- Needed: 192 a year, eight in each aircraft.
- Job: carry the hinge of a flap or aileron behind a small unmanned aircraft's wing.
- Datum: the hinge axis, x aft, z up.
- Hinge: an 8 mm aluminium tube that turns freely and is drawn out sideways for service.
- Support: the flat rear face of a plywood spar, at x -30. The skins leave 13 mm above and below the axis there.
- The moving surface has a slot 8.6 mm wide, which ends at x 10. Its nose reaches at most 19 mm ahead of the axis. At the axis, stay within 8 mm above and below.
- Travel: 35 degrees down for flaps, 20 each way for ailerons.
- Load: 250 N across the hinge, from a stalled flap servo (5.2 N m on a lever of 21 mm).
- Rain, salt air, no regular greasing.

The load acts 30 mm behind a thin plywood face, through a slot under 9 mm wide. I print the bracket in PA12, which runs on an aluminium tube without grease or a bush.

The arm is 8 mm wide and leaves 0.3 mm on each side in the slot. It tapers from 20 mm high at the spar to 13 mm at its rounded end. Near the foot, 250 N × 27 mm over 500 mm³ gives 13.5 MPa, low for this nylon. The 8.3 mm bore lets the tube turn and draw out, with about 3 mm of wall round it.

The foot is 20 × 20 × 3 mm. In bending its glue line sees 7,500 N mm / 1,333 mm³ = 5.6 MPa. A foot only as wide as the arm would see 14 MPa. But plywood takes only about 2 MPa across its plies, so the bond alone would miss the load almost threefold. The arm therefore has two pilot holes from the foot's face, 2.8 mm wide and 16 mm deep, 5 mm above and below the axis. Two stainless pan-head tapping screws 3.5 × 19 go into them from the front, through an aluminium plate 9 × 20 × 1.5 mm and 3.8 mm holes in the 4 mm spar, before the spar goes onto the ribs. I ask the spar's designer for the two holes at each bracket, and the root rib's designer for a notch 5 mm deep and 22 mm high in its rear end, to clear plate and heads. The pulled screw carries 7,500 N mm / 15 mm = 500 N. Its half of the plate spreads that over about 80 mm² of plywood: 6.3 MPa, where about 10 MPa crushes it. The holes raise the arm's 13.5 MPa to about 15 MPa, still low.

CAD program (build123d, mm):

```python
"""Hinge bracket. About the hinge; its foot is bonded and screwed to the rear spar."""

import math
from build123d import *

HINGE_X = 1630
RIB_T = 4
REAR_SPAR_X = 1596
HINGE_W = 8
HINGE_TUBE = (8, 1)
SPAR_PILOT, SPAR_SCREW_Z = (2.8, 16), (-5, 5)  # for tapping screws 3.5 x 19 through the spar: diameter and depth; heights


def sin(degrees):
    return math.sin(math.radians(degrees))


def cos(degrees):
    return math.cos(math.radians(degrees))


def block(x0, x1, y0, y1, z0, z1):
    return Solid.make_box(abs(x1 - x0), abs(y1 - y0), abs(z1 - z0), Plane((min(x0, x1), min(y0, y1), min(z0, z1))))


def rod(a, b, d):
    way = Vector(b) - Vector(a)
    return Solid.make_cylinder(d / 2, way.length, Plane(Vector(a), z_dir=way))


def cut(*tools):
    add(list(tools), mode=Mode.SUBTRACT)


def filleted(corners, closed=True):
    """Lines and arcs through corners (point, radius)."""
    points, edges, marks = [Vector(p) for p, _ in corners], [], []
    for k, (p, (_, r)) in enumerate(zip(points, corners)):
        if not r:
            marks.append((p, p))
            continue
        a, b = (points[k - 1] - p).normalized(), (points[(k + 1) % len(points)] - p).normalized()
        half = a.get_angle(b) / 2
        run = r * cos(half) / sin(half)
        marks.append((p + a * run, p + b * run))
        edges.append(Edge.make_three_point_arc(p + a * run, p + (a + b).normalized() * (r / sin(half) - r), p + b * run))
    ends = zip(marks, marks[1:] + marks[:closed])
    return Wire(edges + [Edge.make_line(m[1], n[0]) for m, n in ends if (m[1] - n[0]).length > 1e-6])


def outline(corners):
    """A flat face from corners (u, v) or (u, v, radius)."""
    face = Face(filleted([((c[0], c[1]), c[2] if len(c) > 2 else 0) for c in corners]))
    return face if face.normal_at().Z > 0 else -face


def across(corners, y0, y1):
    """An outline in x and z, drawn out along y."""
    return Solid.extrude(Plane.XZ.offset(-y0) * outline(corners), (0, y1 - y0, 0))


foot = REAR_SPAR_X + RIB_T - HINGE_X
with BuildPart() as part:
    add(across([(foot, -10), (7, -6.5, 6), (7, 6.5, 6), (foot, 10)], -HINGE_W / 2, HINGE_W / 2))
    add(block(foot, foot + 3, -10, 10, -10, 10))
    cut(rod((0, -9, 0), (0, 9, 0), HINGE_TUBE[0] + 0.3))
    cut(*[rod((foot, 0, z), (foot + SPAR_PILOT[1], 0, z), SPAR_PILOT[0]) for z in SPAR_SCREW_Z])

result = part.part
```
